The electrical devices of a packing machine are wired on the bench and go into the cabinet as one unit. They need a common carrier.

From the centre of the cabinet's rear wall, with plus to the left as seen from the front:
- Inside, the cabinet is 710 wide and 676 high. Four M6 fixings at ±315 and ±290 hold the carrier 10 mm off the wall.
- Six drives, M4, 174 between upper and lower screw, centred 160 up, at -265, -200, -130, -55, 30 and 120.
- At the same height: terminals at 260 (screws 64 apart) and a resistor at -313 (144 apart).
- A 600 mm device rail, 100 down, on three M4 screws at -291, -201 and 290.
- One M5 earth point, at 328 and 60 up.
- Devices weigh about 11 kg.
- Every device must be changeable from the front, and earthed through the carrier.
- 40 a year.

Earthing decides the material: a painted plate would need a bare spot under each device, whereas galvanised sheet conducts and resists rust as bought. It is laser-cut from 3 mm DX51D and gets no further finish.

At 670 x 620 it leaves 20 mm at each side and 28 above and below, for hands and cables. The corners are rounded to 5 mm.

The back can't be reached once the plate is in. All device fixings are therefore clinch nuts: nineteen 5.4 mm holes for M4 and one of 6.4 for the M5 earth screw. Their bodies stand 2 mm out behind, inside the 10 mm gap. The laser cuts every hole in the same setting as the outline, so the pattern needs no marking out.

Four 6.6 mm holes near the corners take the M6 screws. For 11 kg a flat plate is stiff enough without folded edges.

A blank without its holes could carry no device, nor be hung in the cabinet. The program's hole table therefore holds all 24, at the places that the brief gives: nineteen of 5.4 mm, one of 6.4 and four of 6.6.

The part in build123d (millimetres):

```python
"""Mounting plate. The origin is the middle of its front face, which looks to +Y; seen from the front, x runs to the left and z up."""

from collections import defaultdict
from functools import cache
from build123d import *

X, Y, Z = Vector(1, 0, 0), Vector(0, 1, 0), Vector(0, 0, 1)
CUT = Mode.SUBTRACT
PLATE = 3
BACK_PLATE, BACK_PLATE_HOLES = (670, 620), (630, 580)
DEVICES_UP, DEVICES = 160, {**dict.fromkeys((-265, -200, -130, -55, 30, 120), 174), 260: 64, -313: 144}  # x of drives, terminals and resistor: distance between their two screws
RAIL_UP, RAIL_SCREWS = -100, (-291, -201, 290)
EARTH_POINT = (328, 60)
CLINCH, CLEARANCE = {4: 5.4, 5: 6.4}, {6: 6.6}  # holes for clinch nuts, and for screws that pass through
PITCH = {3: 0.5, 4: 0.7, 5: 0.8, 6: 1, 8: 1.25, 10: 1.5, 16: 1.5, 20: 2.5}
HOLES = defaultdict(list)  # each piece's hole table, in its own coordinates
SECTION_PLANE = {"X": Plane.YZ, "Y": Plane.XZ, "Z": Plane.XY}
ALONG = {"X": X, "Y": Y, "Z": Z}


def run(sketch, axis, start, end, mode=Mode.ADD):
    """Extrudes a section along an axis. The section's coordinates are y, z for X; x, z for Y; x, y for Z."""
    extrude((SECTION_PLANE[axis] * sketch).moved(Location(ALONG[axis] * start)), amount=end - start, dir=ALONG[axis], mode=mode)


def panel(axis, u, v, start, end, r=0, mode=Mode.ADD):
    """A flat rectangle from u[0] to u[1] and v[0] to v[1], square to an axis."""
    with BuildSketch() as outline:
        with Locations((mean(u), mean(v))):
            RectangleRounded(span(u), span(v), r) if r else Rectangle(span(u), span(v))
    run(outline.sketch, axis, start, end, mode)


def drill(name):
    """Cuts the holes of a piece's table. A blind thread is drilled three pitches deeper."""
    patterns = defaultdict(list)
    for hole in HOLES[name]:
        patterns[hole.d, hole.depth, hole.kind].append(Plane(origin=hole.at, z_dir=hole.way))
    from_mouth = dict(align=(Align.CENTER, Align.CENTER, Align.MIN), mode=CUT)
    for (d, depth, kind), mouths in patterns.items():
        with Locations(*mouths):
            Cone(d / 2, d / 2 - depth, depth, **from_mouth) if kind == "sunk" else Cylinder(d / 2, depth, **from_mouth)
            if kind == "blind":
                Cylinder((d - PITCH[d]) / 2, depth + 3 * PITCH[d], **from_mouth)


def span(pair):
    return pair[1] - pair[0]


def mean(pair):
    return (pair[0] + pair[1]) / 2


def about(size, middle=0):
    return middle - size / 2, middle + size / 2


class Bore:
    """A hole of the table: its mouth, its way in, diameter, depth and kind."""

    def __init__(self, at, way, d, depth, kind="plain"):
        self.at, self.way, self.d, self.depth, self.kind = at, way, d, depth, kind


device_screws = [(x, z) for x, apart in DEVICES.items() for z in about(apart, DEVICES_UP)] + [(x, RAIL_UP) for x in RAIL_SCREWS]
fixings = [(x, z) for x in about(BACK_PLATE_HOLES[0]) for z in about(BACK_PLATE_HOLES[1])]
for d, points in ((CLINCH[4], device_screws), (CLINCH[5], [EARTH_POINT]), (CLEARANCE[6], fixings)):
    HOLES["Mounting plate"] += [Bore((x, 0, z), -Y, d, PLATE) for x, z in points]


@cache
def make_mounting_plate():
    with BuildPart() as part:
        panel("Y", about(BACK_PLATE[0]), about(BACK_PLATE[1]), -PLATE, 0, 5)
        drill("Mounting plate")
    return part.part


result = make_mounting_plate()
```
